Each of an underwater vehicle's six thrusters needs a duct that guides the water round the propeller, carries the motor and bolts to the frame: 6,000 a year. With the shaft's axis and the inlet plane as datum, the 76 mm propeller's tips run from 27 to 32 mm downstream, its 39 mm hub ends at 37.5 and its screw heads at 39.2; the motor's four arms end in 6 mm round feet on a 45.8 mm radius, seated 2.2 mm downstream and held by 2.2 mm tapping screws through 2.4 mm holes, one foot pointing at the frame. The frame's face is 50.5 mm from the axis, with four M3 screws on a 19 mm circle centred 23 mm downstream; thrust is 50 N ahead and 35 N in reverse, and the motor's torque 0.65 N m at its peak, in sea water, and the flow behind the hub should close smoothly.

At 6,000 a year a mould pays, and polycarbonate is tough enough for knocks against a quay. Duct, tail cone, vanes and mounting pad become one piece.

The bore narrows from a rounded inlet to 78 mm at 32 mm downstream, which leaves 1 mm at the rear edge of the propeller's tips. Behind it four vanes, 2.4 mm thick and thinning to 1.3 mm, hold a hollow tail cone. The cone starts at 36 mm across, 41 mm downstream, and so clears the screw heads by 1.8 mm. The vanes stand at 45 degrees to the motor's arms.

The feet drop into four notches in the inlet's lip, 6.3 mm wide. The tightened screws keep the motor from turning, at 0.65 / (4 x 0.0458) = 3.5 N a foot; should they slacken, they meet their holes after 0.1 mm, before the feet meet the lip after 0.15 mm. The pad faces sideways, and a slide in the mould forms it. Its four 4 mm seats take M3 brass inserts, since the frame's screws may be undone often; pockets between them keep the pad from standing thick. The duct's own wall still reaches 5.2 mm, where polycarbonate is commonly moulded at up to 4 mm, so the mould must be gated there and packed long against sinks and voids.

The part in build123d (millimetres):

```python
"""Nozzle: the duct with its tail cone. The origin lies on the shaft's axis in the inlet plane; Z points upstream, and the frame lies toward +X."""

from math import cos, radians, sin
from build123d import *

PAD_X, PAD_Z, PAD_PITCH, PAD_HALF, PAD_END = 50.5, -23, 19, 14, -37.5
LIP_R, LIP, NOZZLE_LENGTH, THROAT_R, THROAT_Z, EXIT_R = 46.3, 2.2, 43, 39, -32, 41
VANE_Z, TAIL_R, TAIL_Z, SHELL = -41, 18, -68, 2
VANE = [(4, VANE_Z), (40.3, VANE_Z), (40, -45), (30, -55), (4, -65)]
FOOT_R = 45.8
FOOT_D = 6


def polar(radius, angle):
    return radius * cos(radians(angle)), radius * sin(radians(angle))


def circle_of(radius, count, start=0):
    return [polar(radius, start + 360 * k / count) for k in range(count)]


def diamond(centre, turn=0):
    """The four M3 holes of a thruster's pad."""
    return [(centre[0] + x, centre[1] + y) for x, y in circle_of(PAD_PITCH / 2, 4, turn)]


def corners_of(length, width):
    return [(x * length / 2, y * width / 2) for x in (-1, 1) for y in (-1, 1)]


def mirrored(half, *middle):
    """An outline from its half at +X."""
    return [*half, *middle, *((-p[0], *p[1:]) for p in reversed(half))]


def outline(points, plane=Plane.XY):
    """A face bounded by lines and arcs, with its corners rounded."""
    ring = [*points, points[0]]
    with BuildSketch(plane) as sketch:
        with BuildLine():
            for k, (a, b) in enumerate(zip(ring, ring[1:])):
                if len(b) == 2:
                    ThreePointArc(a[:2], b, ring[k + 2][:2])
                elif len(a) == 3:
                    Line(a[:2], b[:2])
        make_face()
        for x, y, radius in (p for p in points if len(p) == 3 and p[2]):
            fillet(sketch.vertices().sort_by_distance((x, y, 0))[0], radius)
    return sketch.sketch


def sharp(points):
    return [(x, y, 0) for x, y in points]


def half_section(profile):
    return outline(sharp(profile), Plane.XZ)


def discs(spots, d, plane=Plane.XY):
    with BuildSketch(plane) as sketch:
        with Locations(*spots):
            Circle(d / 2)
    return sketch.sketch


def at_z(z):
    return Plane.XY.offset(z)


def frame(origin, z_dir=(0, 0, 1), x_dir=None):
    return Location(Plane(origin=origin, z_dir=z_dir, x_dir=x_dir))


ON_BASE = (Align.CENTER, Align.CENTER, Align.MIN)


def struts(profile, thick, thin, start):
    """Four radial struts of one side view, thinner downstream."""
    top, low = max(z for _, z in profile), min(z for _, z in profile)
    with BuildPart() as strut:
        extrude(half_section(profile), thick, both=True)
        extrude(outline(sharp(mirrored([(thin / 2, low - 1), (thick / 2, top + 1)])), Plane.YZ), PAD_X, (1, 0, 0), mode=Mode.INTERSECT)
    return [strut.part.rotate(Axis.Z, start + 90 * k) for k in range(4)]


def pad_cores():
    """The inserts' seats in the pad, and the pockets between them"""
    with BuildPart() as cores:
        with Locations(*(frame((PAD_X, y, PAD_Z + z), (-1, 0, 0)) for y, z in [(0, 0), *corners_of(16.5, 16.5)])):
            Cone(3.7, 3.3, 14, align=ON_BASE)
        with BuildSketch(Plane.YZ.offset(PAD_X)):
            with Locations((0, -3 * LIP)):
                SlotOverall(25, 5)
        extrude(amount=-7, taper=1.5)
        extrude(discs(diamond((0, PAD_Z)), 4, Plane.YZ.offset(PAD_X)), -5.5)
    return cores.part


wall = [(LIP_R - LIP, -LIP, 0), (LIP_R, 0), (LIP_R + LIP, -LIP, 0), (45, -23), (EXIT_R, -NOZZLE_LENGTH, 0), (THROAT_R - 0.3, -NOZZLE_LENGTH, 0), (THROAT_R - 0.3, VANE_Z, 0), (THROAT_R, THROAT_Z, 0)]
with BuildPart() as nozzle:
    pad = outline(mirrored([(PAD_HALF - 0.5, PAD_END, 4), (PAD_HALF + 0.5, -LIP, 0)]), Plane.YZ.offset(PAD_X))
    extrude(pad, 14, (-1, 0, 0))
    revolve(half_section([(0, 0), (LIP_R, 0), (THROAT_R + 1, -NOZZLE_LENGTH), (0, -NOZZLE_LENGTH)]), Axis.Z, mode=Mode.SUBTRACT)
    add(pad_cores(), mode=Mode.SUBTRACT)
    revolve(outline(wall, Plane.XZ).rotate(Axis.Z, 160), Axis.Z)
    extrude(discs(diamond((0, PAD_Z)), 4, Plane.YZ.offset(PAD_X)), -5.5, mode=Mode.SUBTRACT)
    add(struts(VANE, 2.4, 1.3, 45))
    revolve(outline([(0, VANE_Z, 0), (TAIL_R, VANE_Z, 0), (12, -56), (1.2, TAIL_Z, 0), (0, TAIL_Z, 0)], Plane.XZ), Axis.Z)
    revolve(outline([(0, VANE_Z, 0), (TAIL_R - SHELL, VANE_Z, 0), (10.2, -55), (1, TAIL_Z + 3, 0), (0, TAIL_Z + 3, 0)], Plane.XZ), Axis.Z, mode=Mode.SUBTRACT)
    with BuildSketch(at_z(-LIP)):  # notches for the feet of the motor's arms
        with PolarLocations(LIP_R, 4):
            Rectangle(8, FOOT_D + 0.3)
    extrude(amount=LIP + 1, mode=Mode.SUBTRACT)
    extrude(discs(circle_of(FOOT_R, 4), 1.75, at_z(-LIP)), -7, mode=Mode.SUBTRACT)

result = nozzle.part
```
